The operator looks through a glass pane in our load lock's steel door. Design the frame that holds it from outside.

All positions are from the pane's middle. The pane is 64 x 286 x 10 mm and lies in a pocket of 65 x 287 mm. Its front is 0.3 mm below the door's face, and it must never touch metal. Between pane and frame goes a rubber cord of 3 mm, laid as a 55 x 276 mm loop with 14 mm corners; squeeze it by about a quarter. Behind the glass the door has a slot, 46 x 210 mm with 10 mm corners, centred 20 mm up, and a round eye of 36 mm, 115 mm down. Both must stay open to view. The door may be tapped 10 mm deep.

Vacuum pulls the pane inward. On venting, up to 3.4 kPa pushes it out: 0.055 × 0.276 × 3,400 = 52 N. Yearly need: ten.

Vacuum holds the pane by itself, so the frame only has to squeeze the cord and resist 52 N. A flat plate does that. It is laser cut from stainless steel 304, grooved on the mill, and polished because it faces the operator.

The thickness of 4 mm comes from the groove. The groove is 1.98 mm deep, and with the 0.3 mm gap the cord has 2.28 mm, a squeeze of 24 %. That leaves 2 mm of metal under it; 3 mm sheet would leave only 1 mm.

The outline is 84 x 308 mm with 30 mm corners. It overlaps the pocket by 9.5 mm at the sides, where the screws go. Eight M3 screws stand 37 mm from the middle, so their threads keep 3 mm away from the pocket. Spaced 76 mm apart along both sides, they share out the cord's push.

The slot and eye repeat those in the door, with a 12 mm bar left between them.

The model, in build123d:

```python
"""Window frame. Origin over the pane's middle, with y upward; its back lies on the door's face, at z = 0."""

from itertools import count
from build123d import *

CLEAR = {3: 3.4, 4: 4.5, 5: 5.5, 6: 6.6, 8: 9, 10: 11, 12: 13.5}
GROOVE_DEPTH, GROOVE_WIDTH = 0.76, 1.3  # of the cord: 24% squeeze
GLASS_FLOAT = 0.3
WINDOW_FRAME = (84, 308)
WINDOW_FRAME_T = 4
WINDOW_FRAME_R = 30
WINDOW_SLOT, WINDOW_SLOT_UP, WINDOW_EYE, WINDOW_EYE_UP = (46, 210, 10), 20, 36, -115
PANE_SEAL = (55, 276, 14, 3)
WINDOW_SCREW_X, WINDOW_SCREW_PITCH = 37, 76
ADD, CUT = Mode.ADD, Mode.SUBTRACT
MIDDLE = [(0, 0)]
WAY = {"X": (1, 0, 0), "Y": (0, 1, 0), "Z": (0, 0, 1)}


def plane(axis, level):
    return {"X": Plane.YZ.offset(level), "Y": Plane.XZ.offset(-level), "Z": Plane.XY.offset(level)}[axis]


def grid(us, vs):
    return [(u, v) for u in us for v in vs]


def both(size):
    return -size, size


def row(pitch, count, middle=0):
    return [middle + pitch * (k - (count - 1) / 2) for k in range(count)]


def boss(d, start, end, at=MIDDLE, axis="Z", mode=ADD):
    with BuildSketch(plane(axis, start)) as sketch:
        with Locations(*at):
            Circle(d / 2)
    extrude(sketch.sketch, end - start, dir=WAY[axis], mode=mode)


def bore(d, start, end, at=MIDDLE, axis="Z"):
    boss(d, start, end, at, axis, CUT)


def pad(w, h, start, end, at=MIDDLE, axis="Z", r=0, mode=ADD):
    with BuildSketch(plane(axis, start)) as sketch:
        with Locations(*at):
            if 2 * r == min(w, h):
                SlotOverall(max(w, h), min(w, h), rotation=0 if w > h else 90)
            elif r:
                RectangleRounded(w, h, r)
            else:
                Rectangle(w, h)
    extrude(sketch.sketch, end - start, dir=WAY[axis], mode=mode)


def pocket(w, h, start, end, at=MIDDLE, axis="Z", r=0):
    pad(w, h, start, end, at, axis, r, CUT)


def groove(seal, face, into, at=MIDDLE, axis="Z"):
    """A groove for a rubber cord, which is laid against its inner wall. seal: (mean diameter, cord) or (width, height, corner radius, cord); into: +1 or -1 along the axis."""
    *size, cord = seal
    with BuildSketch(plane(axis, face)) as sketch:
        with Locations(*at):
            for grow, mode in (((2 * GROOVE_WIDTH - 1) * cord, ADD), (-cord, CUT)):
                if len(size) == 1:
                    Circle((size[0] + grow) / 2, mode=mode)
                else:
                    RectangleRounded(size[0] + grow, size[1] + grow, size[2] + grow / 2, mode=mode)
    extrude(sketch.sketch, into * GROOVE_DEPTH * cord, dir=WAY[axis], mode=CUT)


def window_screws(z=0):
    return grid(both(WINDOW_SCREW_X), row(WINDOW_SCREW_PITCH, 4, z))


def window_openings(start, end, z, axis):
    pocket(*WINDOW_SLOT[:2], start, end, [(0, z + WINDOW_SLOT_UP)], axis, r=WINDOW_SLOT[2])
    bore(WINDOW_EYE, start, end, [(0, z + WINDOW_EYE_UP)], axis)


with BuildPart() as part:
    pad(*WINDOW_FRAME, 0, WINDOW_FRAME_T, r=WINDOW_FRAME_R)
    window_openings(0, WINDOW_FRAME_T, 0, "Z")
    groove(PANE_SEAL, -GLASS_FLOAT, 1)
    bore(CLEAR[3], 0, WINDOW_FRAME_T, window_screws())

result = part.part
```
